At the end of the steadying arm of a wheel dolly, a small roller rests against the tyre's sidewall, so that the fitter can turn the wheel without the arm scrubbing it.

1. It turns on a plain, chromed steel journal, 15.7 mm in diameter and 25.5 mm long, between a 38.1 mm collar and a 24 mm washer.
2. It must keep the tyre at least 10 mm clear of the collar's edge.
3. The tyre presses on it with up to 300 N.
4. It turns slowly, by hand, and gets no grease.
5. It meets rain, mud and grit, and must not cut or mark rubber.
6. Yearly number: 1,000.

Slow turning without grease points to a plastic that runs dry on steel. PA6 does, and it neither rusts nor marks the tyre. The bore is narrowest in the middle, so the journal bears mainly there. Even on a band only 3 mm wide, 300 N over the 16 mm bore is 6.3 MPa, far below the 30 MPa or so at which wet PA6 yields, so no separate bush is needed.

At 64 mm diameter the tread stands 13 mm outside the collar. Soaked through, PA6 grows by 2 to 3%, here 0.5 to 0.7 mm. A 25 mm wide roller, with 0.5 mm of end play on the journal, could then jam between collar and washer. This one is 24.5 mm wide, which gives 1 mm of play when dry and leaves over 0.25 mm when soaked. The tread is crowned, 2 mm lower at each end, which keeps its rims off a flat, firm sidewall. A soft or bulging one can still reach them, and sharp rims could cut or mark it, so both outer rims have a 1 mm radius.

The roller is moulded, which calls for thin walls: a hub, a tread and a 3 mm web between them, instead of a solid disc that would sink and warp. The mould parts at the crown, in the middle of the width. Bore, hub and tread all taper from there to release from both halves, and the web has 1 mm fillets.

The model, in CadQuery:

```python
"""Tip roller. Crowned tread, hub and a web between them."""

import cadquery as cq

TIP_D = 64
TIP_W = 24.5  # leaves room for wet PA6 to grow
TIP_BORE = 16
TIP_WALL = 3

h, hub, tread = TIP_W / 2, TIP_BORE / 2 + TIP_WALL, TIP_D / 2 - TIP_WALL - 1

result = (
    cq.Workplane("XZ")
    .polyline(
        [
            (TIP_D / 2, 0),
            (TIP_BORE / 2, 0),
            (TIP_BORE / 2 + 0.15, h),
            (hub - 0.3, h),
            (hub, TIP_WALL / 2),
            (tread, TIP_WALL / 2),
            (tread + 0.3, h),
            (TIP_D / 2 - 2, h),
        ]
    )
    .radiusArc((TIP_D / 2, 0), 50)
    .close()
    .revolve(360, (0, 0, 0), (0, 1, 0))
    .edges()
    .filter(lambda e: abs(e.Center().z - TIP_WALL / 2) < 0.01)
    .fillet(1)
    .edges("%CIRCLE")
    .filter(lambda e: abs(e.radius() - (TIP_D / 2 - 2)) < 0.01)
    .fillet(1)  # outer rim, which a soft sidewall can reach
    .mirror("XY", union=True)
)
```
